The floor frame of a flying car is open to road spray below. Close it, and carry small electrical units on the closure. Datum: x forward from mid-wheelbase, y from the centreline; the underside is flat.

- Longerons 30 wide at y ±185 end in cross tubes centred at x -1126 and 965. Sill tubes 30 wide at y ±390 span x ±549.
- Screw pilots: y ±185 at x -1090, -680, -380, 30, 400, 620, 810, 930; y ±390 at x -450, 30, 420.
- M8 battery bolts pass at x -240 and 266, y ±46 and ±286; and at x -1040 and -534, y ±120.
- Units, 6.7 kg together, have two M5 threads each along x: ±61 about (400, ±288), (-387, ±288), (360, 90); ±86 about (-387, ±85); ±21 about (390, -90), where a rangefinder looks down through 20.
- Five a year.

One flat sheet does both jobs. I choose 5052-H32, which stands up to road water, 1.2 mm thick; the pan then weighs about 4.1 kg. It is laser-cut, since a flat blank with this many holes needs no tool.

The outline follows the frame: 400 wide under the longerons and 806 across the middle bay. There it stops 2 mm inside the sill tubes' outer faces, so no edge stands out. The inner corners have a radius of 20, so that a crack doesn't start there.

Twenty-two holes of 4.8 take 4.2 mm tapping screws into the pilots. The battery bolts get 9 mm holes and their nuts clamp the pan as well. Holes of 5.5 for the units give some freedom in placing them, and a 20 mm window serves the rangefinder.

Eleven holes of 8 are drains, one for each bay between the tubes: on the centreline at x -1083, -790, -387, 13 and 700, and at y ±220 at x -387, 13 and 400. Without them, water that the wheels throw in over the frame's tubes could stand round the units, up to 30 mm deep. All of them lie clear of the tubes and the units, which would cover them.

The model, in CadQuery:

```python
"""Belly pan."""

import cadquery as cq

WALL = 3
BOND = 0.1
TAPE = 2
CABIN_Y = 410
TAIL_X = -1144
TUBE = 30
INNER_Y, OUTER_Y = 185, CABIN_Y - WALL - TAPE - TUBE / 2
BAY_X = 534
FRONT_X = 965
REAR_X = TAIL_X + WALL + BOND + TUBE / 2
PAN_T = 1.2
PAN_SCREWS_X, SILL_RAIL_SCREWS_X = (-1090, -680, -380, 30, 400, 620, 810, 930), (-450, 30, 420)
PACK_BOLT_X = 253
PACK_BOLT_Y = 120
FLOOR_PACK_X = 13
FLOOR_PACK_Y = 166
TAIL_PACK_X = -BAY_X - PACK_BOLT_X

PACK_TUBES_X = [TAIL_PACK_X - PACK_BOLT_X, TAIL_PACK_X + PACK_BOLT_X, FLOOR_PACK_X - PACK_BOLT_X, FLOOR_PACK_X + PACK_BOLT_X]
both = lambda *values: [s * v for v in values for s in (-1, 1)]
END = TUBE / 2


def foot_holes(size):
    return both(size[0] / 2 - 14)


CASES = {"Wheel controller": (150, 100, 45), "Converter": (200, 110, 45), "Backup battery": (150, 98, 70), "Rangefinder": (70, 36, 28)}
PAN_UNITS = [*(("Wheel controller", x, y) for x in (400, -387) for y in both(288)), ("Converter", -387, -85), ("Converter", -387, 85),
             ("Backup battery", 360, 90), ("Rangefinder", 390, -90)]


def mirrored(half):
    return half + [(x, -y) for x, y in half[::-1]]


def unit_holes(units):
    return [(x + offset_, y) for name, x, y in units for offset_ in foot_holes(CASES[name])]


PAN_SCREWS = [(x, y) for x in PAN_SCREWS_X for y in both(INNER_Y)] + [(x, y) for x in SILL_RAIL_SCREWS_X for y in both(OUTER_Y)]
FLOOR_PACK_BOLTS = [(x, y) for x in PACK_TUBES_X[2:] for y in both(FLOOR_PACK_Y - PACK_BOLT_Y, FLOOR_PACK_Y + PACK_BOLT_Y)]
TAIL_PACK_BOLTS = [(x, y) for x in PACK_TUBES_X[:2] for y in both(PACK_BOLT_Y)]

narrow, wide, bay = INNER_Y + END, OUTER_Y + END - 2, BAY_X + END
corners = mirrored([(REAR_X, narrow), (-bay, narrow), (-bay, wide), (bay, wide), (bay, narrow), (FRONT_X + END, narrow)])
window = [(x, y) for name, x, y in PAN_UNITS if name == "Rangefinder"]
drains = [*((x, 0) for x in (-1083, -790, -387, 13, 700)), *((x, y) for x in (-387, 13, 400) for y in both(220))]  # one for each bay between the frame's tubes

blank = (
    cq.Workplane("XY")
    .polyline(corners)
    .close()
    .extrude(PAN_T)
    .edges("|Z").edges("not(<X or >X or <Y or >Y)").fillet(20)
    .edges("|Z").edges("<Y or >Y").fillet(10)
    .edges("|Z").edges("<X or >X").fillet(5)
)

result = (
    blank.faces(">Z").workplane(origin=(0, 0, 0))
    .pushPoints(PAN_SCREWS).hole(4.8)
    .pushPoints(FLOOR_PACK_BOLTS + TAIL_PACK_BOLTS).hole(9)
    .pushPoints(unit_holes(PAN_UNITS)).hole(5.5)
    .pushPoints(window).hole(20)
    .pushPoints(drains).hole(8)
)
```
